- One of four wires that hang a round fan guard from a beam and stiffen its floor.
- Datum: the guard's axis, at the centreline of its floor wires; x along the beam, z up.
- Beam: outer side face at y = 82 mm, with an M8 bolt through it at x = 616.6, z = 259.5. A 21 mm washer goes under the bolt's head.
- Floor spiral: 5 mm wire, welded under the floor wires, out to a radius of 558 mm.
- Side coil and top hoop: 5 mm wire, welded outside a cone of 563 mm radius at z = 0 that leans outward at 11.3 degrees.
- Fan rotor inside: radius 533.5 mm, lowest rivet heads at z = 30.6.
- Load: a quarter of a 7 kg guard, and up to 50 N upward if the floor is pushed.
- The guard must come off for cleaning; hosing and ammonia.
- 4,000 a year.

Floor bar, upright and bolt eye can all be one bent wire, which saves a welded lug. It is 6 mm S235, shaped on a wire bender, welded into the guard and then hot-dip galvanised.

The wire lies in the plane y = 85, so its side rests flat on the beam's face. It starts at x = 160 mm, runs out under the rotor, turns up through a 7 mm bend at x = 557 and leans out along the cone, so spiral, coil and hoop all meet it.

At the top it turns over outward on a 7.5 mm radius, runs 12 mm back down and hooks in. That makes an eye 9 mm wide, which an M8 bolt still enters after galvanising. The crown lies over the bolt, so the guard's weight hangs on steel and not on friction. Against a push from below, the clamped washer helps to hold it.

CAD program (CadQuery, mm):

```python
"""Guard hanger, drawn in its own plane: y = 0 here is y = 85 from the guard's axis; x and z are the guard's."""

from math import atan2, cos, pi, radians, sin, sqrt, tan
import cadquery as cq

BEAM_W = 164
RIB_D = 6
KNEE_R = 7
GUARD_R = 563
LEAN = radians(11.3)
HANGER_END_X = 160
HANGER_Y, HANGER_H, HANGER_EYE_R, HANGER_EYE_L = (BEAM_W + RIB_D) / 2, 261, 7.5, 12


def cone(h, y=0):
    """x of the ribs' cone at a height h and a side distance y."""
    return sqrt((GUARD_R + h * tan(LEAN)) ** 2 - y**2)


def rib_path(start, y, height):
    """Runs out along x under the rotor, then leans outward as it rises to an eye."""
    foot, top = cone(0, y), cone(height, y)
    lean = atan2(top - foot, height)
    s, c = sin(lean), cos(lean)
    setback = KNEE_R * tan((pi / 2 - lean) / 2)
    r = HANGER_EYE_R
    return (
        cq.Workplane("XZ")
        .moveTo(start, 0)
        .lineTo(foot - setback, 0)
        .tangentArcPoint((foot + setback * s, setback * c), relative=False)
        .lineTo(top, height)
        # crown, back and closing bend of the eye
        .tangentArcPoint((top + 2 * r * c, height - 2 * r * s), relative=False)
        .line(-HANGER_EYE_L * s, -HANGER_EYE_L * c)
        .tangentArcPoint(
            (
                top + 2 * r * c - HANGER_EYE_L * s - r * (s + c),
                height - 2 * r * s - HANGER_EYE_L * c - r * (c - s),
            ),
            relative=False,
        )
        .wire()
    )


HANGER_PATH = rib_path(HANGER_END_X, HANGER_Y, HANGER_H)

result = (
    cq.Workplane("YZ", origin=(HANGER_END_X, 0, 0))
    .circle(RIB_D / 2)
    .sweep(HANGER_PATH)
)
```
